- Links the pyramid under a prosthetic knee to a tube clamp at the ankle.
- Datum: the flat land round the pyramid's foot; z runs away from the knee.
- Pyramid: 11 mm high, 16.5 mm across its top, corners turned to 19.5 mm, faces leaning 14°. It stands on an R22 dome centred at z -18.4.
- Four M8 x 12 set screws, square to those faces at z 6.5, tightened to 15 N m. They must allow 5° of tilt any way.
- Clamp: grips a 34 mm round from z 49 to z 68, where it ends.
- Clinics saw off up to 22 mm.
- Bending: 160 N m at toe-off, every step, for a 136 kg wearer.
- Rain and sweat.
- 1,500 a year.

A separate tube would need another joint in the most heavily bent part of the leg, so I turn receiver and tube from one bar. The bar is stainless 17-4PH, aged at 595 °C to about 34 HRC before it is turned: it holds the M8 threads, can still be sawn and resists sweat. Stainless 420, tempered to 33 HRC, would do the first two, but tempered that far, it rusts and pits in salt.

The tube is 34 mm outside with a 1.5 mm wall. Its section modulus is 1,190 mm³, so 160 N m raise 134 MPa. It is ground outside for the clamp.

The receiver's rim is 37 mm across, with an R22 seat that rocks on the dome. Its 25 mm bore clears the pyramid's corners to 5.4° in the worst direction. That leaves 6 mm of wall for the threads. Between the screws lie four shallow oval dishes.

Inside, the bore opens from 25 to 31 mm with an R4 blend, and the outside is blended too, so the step from thick rim to thin tube has no sharp corner.

The model, in build123d:

```python
"""Tube receiver."""

import math
from build123d import *

PYRAMID_TOP = 16.5
PYRAMID_H = 11
PYRAMID_LEAN = 14
DOME_R = 22
LAND_R = 12
RECEIVER_BORE = 25
SEAT_R = 16
SET_D = 8
SET_Z = 6.5
SCALLOP_DEEP = 1.3
OVAL_R = 8
OVAL_Z = 4
DOME_DROP = math.sqrt(DOME_R**2 - LAND_R**2)
MOUTH = math.sqrt(DOME_R**2 - SEAT_R**2) - DOME_DROP
SET_R = PYRAMID_TOP / 2 - (PYRAMID_H - SET_Z) * math.tan(math.radians(PYRAMID_LEAN))
TUBE_D, TUBE_FROM, TUBE_L = 34, 15, 53  # standard 34 mm prosthetic tube
TUBE_WALL = 1.5
TUBE_BORE_FROM = 16
TUBE_CHAMFER = 0.6
RECEIVER_D, RECEIVER_END, RECEIVER_BLEND = 37, 10, 4
ON_BASE = (Align.CENTER, Align.CENTER, Align.MIN)
SET_AXES = [Rot(0, 0, turn) * Pos(SET_R, 0, SET_Z) * Rot(0, 90 + PYRAMID_LEAN, 0) for turn in range(0, 360, 90)]


def turned(*points):
    """A solid revolved about Z from (radius, z) corners; a third number rounds that corner."""
    with BuildPart() as part:
        with BuildSketch(Plane.XZ) as profile:
            Polygon(*[p[:2] for p in points], align=None)
            for r, z, radius in (p for p in points if len(p) > 2):
                fillet(profile.vertices().sort_by_distance((r, z, 0))[0], radius)
        revolve(axis=Axis.Z)
    return part.part


def receiver_cuts():
    """What makes a turned blank a receiver: bore, ball seat and four threads."""
    with BuildPart() as cuts:
        with Locations((0, 0, -DOME_DROP)):
            Sphere(DOME_R)
        Cylinder(RECEIVER_BORE / 2, 100)
        with Locations(*SET_AXES):
            Cylinder(SET_D / 2, 20, align=ON_BASE)
    return cuts.part


def oval_scallops():
    """The four dished ovals between the set screws."""
    with BuildPart() as ovals:
        with Locations((0, 0, OVAL_Z)):
            with PolarLocations(RECEIVER_D / 2 - SCALLOP_DEEP + OVAL_R, 4, 45):
                Cylinder(OVAL_R, 2 * OVAL_R, rotation=(90, 0, 0))
    return ovals.part


# One piece with the tube, from 17-4PH bar aged at 595 C to about 34 HRC; toe-off, 160 N m, raises 135 MPa in the tube's wall
body, tube, bore, end = RECEIVER_D / 2, TUBE_D / 2, TUBE_D / 2 - TUBE_WALL, TUBE_FROM + TUBE_L
with BuildPart() as receiver:
    add(turned((RECEIVER_BORE / 2, MOUTH), (body, MOUTH, 1.5), (body, RECEIVER_END, RECEIVER_BLEND), (tube, TUBE_FROM, RECEIVER_BLEND), (tube, end - TUBE_CHAMFER), (tube - TUBE_CHAMFER, end),
               (bore, end), (bore, TUBE_BORE_FROM, RECEIVER_BLEND), (RECEIVER_BORE / 2, PYRAMID_H)))
    add(receiver_cuts(), mode=Mode.SUBTRACT)
    add(oval_scallops(), mode=Mode.SUBTRACT)

result = receiver.part
```
